The scanner turret is the highest point of a household robot and the first thing its owner sees, so its dark plastic cap gets a bright metallic top, 150,000 times a year. Measured from the turret's axis, the cap's flat top has a radius of 49.2 mm, cut off straight 42.2 mm ahead, and its wall is 2.5 mm thick; the bright part should lie flush in it, leave a narrow dark border all round, and stand dusting, damp cloths and scraping under furniture without loose or sharp edges.

Real metal keeps its look where paint or foil would wear through on the highest point of the robot. A flat disc of aluminium 5052-H32 is blanked in one stroke, then tumbled to take off the burr and anodised 8 µm thick against scratches and fingerprints.

The outline repeats the cap's: 46.5 mm in radius, with a flat 40.5 mm ahead of the axis. The flat also fixes its angle, so it can't be stuck on turned. About 2.7 mm of dark border remains round the curve and 1.7 mm at the flat, joint included.

At 0.8 mm the sheet is stiff enough to stay flat in the tumbling bowl, and a recess for the sheet and its tape still leaves 1.6 mm of the cap's wall beneath. It weighs 6,600 mm² x 0.8 x 0.0027 = 14 g. Double-sided tape holds it, so no screw or hole breaks the surface. But the cap's recess is so far drawn only 0.8 mm deep, and there tape 0.1 mm thick lifts the disc's edge 0.1 mm above the cap, where furniture scrapes it. The cap's designer is therefore asked to deepen the recess to 0.9 mm before the parts are made, so that sheet and tape, 0.8 + 0.1 mm, end flush with the cap. The model below shows only the disc.

The model, in CadQuery:

```python
"""Turret disc."""

import cadquery as cq

CAP_FLAT = 43
DISC_R = 46.5
DISC_T = 0.8  # the cap's recess is to be 0.1 deeper, for the tape


def flatted(r, flat, height):
    """A disc with a flat toward the front."""
    front = cq.Workplane("XY").box(r, 2 * r + 2, height, centered=(False, True, False))
    return cq.Workplane("XY").circle(r).extrude(height).cut(front.translate((flat, 0, 0)))


result = flatted(DISC_R, CAP_FLAT - 2.5, DISC_T)
```
